Between the lid and the rim of an airtight food tub runs a channel 3.5 mm wide, on a rounded square 91.7 mm across its centre line with 17.35 mm corner radii. Shut, the flat 1.7 mm rim stands 3.6 mm below the channel's roof, and the parts yield by up to 0.5 mm more; the seal must fill that gap all round, push the lid up with no more than 115 N in total, stay in the lid when it is lifted off, and come out for washing. It touches food from -20 to 100 °C, and 300,000 are needed a year.

The limit of 115 N rules out a solid cord: at 25% squeeze, silicone of 1.5 MPa under the 1.7 mm rim gives 1.5 × 0.25 × 1.7 × 337 mm = 215 N. A hollow one bends instead, and I estimate 80 to 104 N, still to be tested.

I choose a tube of 4.5 mm with a 0.65 mm wall, in food-grade silicone of 40 Shore A. The channel pinches it by 1 mm, which holds it in the lid yet lets it pull out. Pinched, it stands about 5.2 mm high, so the 3.6 mm gap squeezes it by 31%, and by 21% once the parts have yielded.

The smooth round outside has no pocket for dirt. The tube is extruded, cut to 337 mm, laid round a former and butt-spliced in the middle of a straight side, since the corners are already bent.

The model, in FreeCAD:

```python
"""Gasket. An endless hollow cord."""

import math

import FreeCAD as App
import Part
from FreeCAD import Vector

CORNER_X = 28.5  # as deep as it is wide, and alike on all four sides
WALL = 1.5
RIM_X = 46.5
RIM_T = 1.7
GASKET_D, GASKET_T = 4.5, 0.65
SEAL_X = RIM_X - WALL + RIM_T / 2

# middle of each corner arc, in x and y alike
MID_X = CORNER_X + (SEAL_X - CORNER_X) * math.sqrt(0.5)


def line(x1, y1, x2, y2):
    return Part.LineSegment(Vector(x1, y1, 0), Vector(x2, y2, 0)).toShape()


def arc(x1, y1, xm, ym, x2, y2):
    return Part.Arc(Vector(x1, y1, 0), Vector(xm, ym, 0), Vector(x2, y2, 0)).toShape()


plan = Part.Wire([
    line(SEAL_X, -CORNER_X, SEAL_X, CORNER_X),
    arc(SEAL_X, CORNER_X, MID_X, MID_X, CORNER_X, SEAL_X),
    line(CORNER_X, SEAL_X, -CORNER_X, SEAL_X),
    arc(-CORNER_X, SEAL_X, -MID_X, MID_X, -SEAL_X, CORNER_X),
    line(-SEAL_X, CORNER_X, -SEAL_X, -CORNER_X),
    arc(-SEAL_X, -CORNER_X, -MID_X, -MID_X, -CORNER_X, -SEAL_X),
    line(-CORNER_X, -SEAL_X, CORNER_X, -SEAL_X),
    arc(CORNER_X, -SEAL_X, MID_X, -MID_X, SEAL_X, -CORNER_X),
])


def cord(radius):
    circle = Part.makeCircle(radius, Vector(SEAL_X, -CORNER_X, 0), Vector(0, -1, 0))
    return plan.makePipeShell([Part.Wire([circle])], True, False, 1)


gasket = cord(GASKET_D / 2).cut(cord(GASKET_D / 2 - GASKET_T))

result = gasket
Part.show(result)
```
